On the near side of a camera crane's fork, a tilt bearing needs a cap that clamps its inner ring to the axle and covers the bearing.

Measure from the bearing's outer face. The bearing is a 6205; its inner ring reaches from 25 to about 33.6 mm diameter and tilts with the axle, while the outer ring stands still. The axle ends 0.5 mm below the datum, with a central M8 thread 16 mm deep. The fork's bore round it is 52 mm and its outer face lies at +7 mm. A hanger for the balance weights passes 14 mm beyond that face.

Side pushes on the boom reach about 0.5 kN. We build 30 cranes a year, with one such cap on each.

Only the inner ring may be touched. A boss 32 mm across and 1 mm high therefore bears on it, and the rest of the cap stays 1 mm clear of the still outer ring. Because the axle ends below the ring, the screw's whole pull goes into the clamp.

The cap is 51 mm across, which leaves a gap of 0.5 mm all round in the fork's bore and keeps most dirt off the bearing. It is 7 mm thick, so it ends flush with the fork, and a countersunk M8 screw adds nothing to that. The passing weights keep their full 14 mm.

The 0.5 kN side push is small beside the screw's pull. Even 15 kN from an M8 puts only about 48 MPa on the boss, so aluminium 6061-T6 will do. It is turned, with a 1 mm chamfer on the outer edge.

The model, in build123d:

```python
"""Axle cap."""

from build123d import *

CLEAR = {3: 3.4, 4: 4.5, 5: 5.5, 6: 6.6, 8: 9, 10: 11, 12: 13.5}
DOWN = (Align.CENTER, Align.CENTER, Align.MAX)


def top(height, points, way=1):
    """Places on a level face; way -1 looks down."""
    return [Pos(x, y, height) * Rot(90 - 90 * way, 0, 0) for x, y in points]


def outline(*points, plane=Plane.XY):
    """A closed sketch; a third number at a corner is its radius, or its chamfer if negative."""
    with BuildSketch(plane) as sketch:
        with BuildLine():
            Polyline(*[p[:2] for p in points], close=True)
        make_face()
        for x, y, size in (p for p in points if len(p) > 2):
            corner = sketch.vertices().sort_by_distance((x, y, 0))[0]
            fillet(corner, size) if size > 0 else chamfer(corner, -size)
    return sketch.sketch


def turned(*points, mode=Mode.ADD):
    """Revolves the half section (radius, z) about z."""
    revolve(outline(*points, plane=Plane.XZ), axis=Axis.Z, mode=mode)


def drilled(places, d, depth):
    with Locations(*places):
        Cylinder(d / 2, depth, align=DOWN, mode=Mode.SUBTRACT)


def countersunk(places, m, depth):
    drilled(places, CLEAR[m], depth)
    with Locations(*places):
        Cone(CLEAR[m] / 2, 1.12 * m, 1.12 * m - CLEAR[m] / 2, align=DOWN, mode=Mode.SUBTRACT)


with BuildPart() as cap:
    turned((0, 0), (16, 0), (16, 1), (25.5, 1), (25.5, 7, -1), (0, 7))
    countersunk(top(7, [(0, 0)]), 8, 7)

result = cap.part
```
